A linear axis finds its home position by running its carriage gently against two small buffers in the end cover; the other end has two more. The hole for each is 7.8 mm in diameter for the first 3 mm below the cover's face, then 8.8 mm down to a flat floor at 6 mm. The buffer has to push in by hand and stay there for good.

It should stand 0.5 mm proud of the face. The carriage brings a flat metal face, about 21 kg at 0.01 m/s. If the motor then pushes on with its full 1,100 N, the buffers must give way until metal meets metal. Indoors, with some grease about. We need 6,000 a year.

Homing brings only ½ × 21 × 0.01² = 1 mJ, so softness matters more than capacity. I mould the buffer in TPU, which withstands grease and is elastic enough to snap in.

It is 6.5 mm long: 6 in the hole and 0.5 proud. An 8.6 mm bead springs out behind the 7.8 mm ring, with 0.2 mm of play along the axis. A cone below the bead starts it into the hole.

Rubber moves aside but hardly shrinks. Pressing the end flush displaces about 18 mm³, and a 3 mm bore right through offers some 46 mm³ to take it. A solid plug filling the hole would stand much harder against the carriage. The mould parts at the back of the bead. From there the bore opens by 1° each way, and the stem narrows by 1° towards its free end.

The model, in CadQuery:

```python
"""Buffer. z = 0 is its inner end, on the hole's floor; the cover's face is at z = 6."""

import math
import cadquery as cq

STROKE = 300
LENGTH = 539.6
END_T = 15.6
LAST_X = LENGTH - 126.5  # the carriage's centre at the drive end of the stroke
FIRST_X = LAST_X - STROKE
OVERRUN = 0.3  # to each buffer, so that tolerances leave the whole stroke
LEAD_IN = 0.3
DRAFT = 1
CARRIAGE_L = 180
CAP_T = 6
CAP_GUARD = 0.7  # the carriage's metal legs end this far ahead of the caps on its ends: they are the hard stop, metal on metal
LEG_X = CARRIAGE_L / 2 + CAP_T + CAP_GUARD
BUFFER_HOLE, BUFFER_BORE, BUFFER_IN = 7.8, 3, 6
BUFFER_BEAD = 8.6
BUFFER_RING = 3
BEAD_Z, BEAD_LAND = BUFFER_IN - BUFFER_RING - 0.2, 1
BUFFER_OUT = FIRST_X - OVERRUN - LEG_X - END_T  # all that it gives before the leg meets the cover


r, bore, length = BUFFER_HOLE / 2, BUFFER_BORE / 2, BUFFER_IN + BUFFER_OUT
lean = math.tan(math.radians(DRAFT))

result = (
    cq.Workplane("XZ")
    .polyline([
        (bore + BEAD_Z * lean, 0),
        (r - LEAD_IN, 0),
        (BUFFER_BEAD / 2, BEAD_Z - BEAD_LAND),
        (BUFFER_BEAD / 2, BEAD_Z),
        (r, BEAD_Z),
        (r - (length - BEAD_Z) * lean, length),
        (bore + (length - BEAD_Z) * lean, length),
        (bore, BEAD_Z),
    ])
    .close()
    .revolve(360, (0, 0, 0), (0, 1, 0))
    .faces(">Z")
    .edges(cq.selectors.RadiusNthSelector(-1))
    .fillet(0.5)
)
```
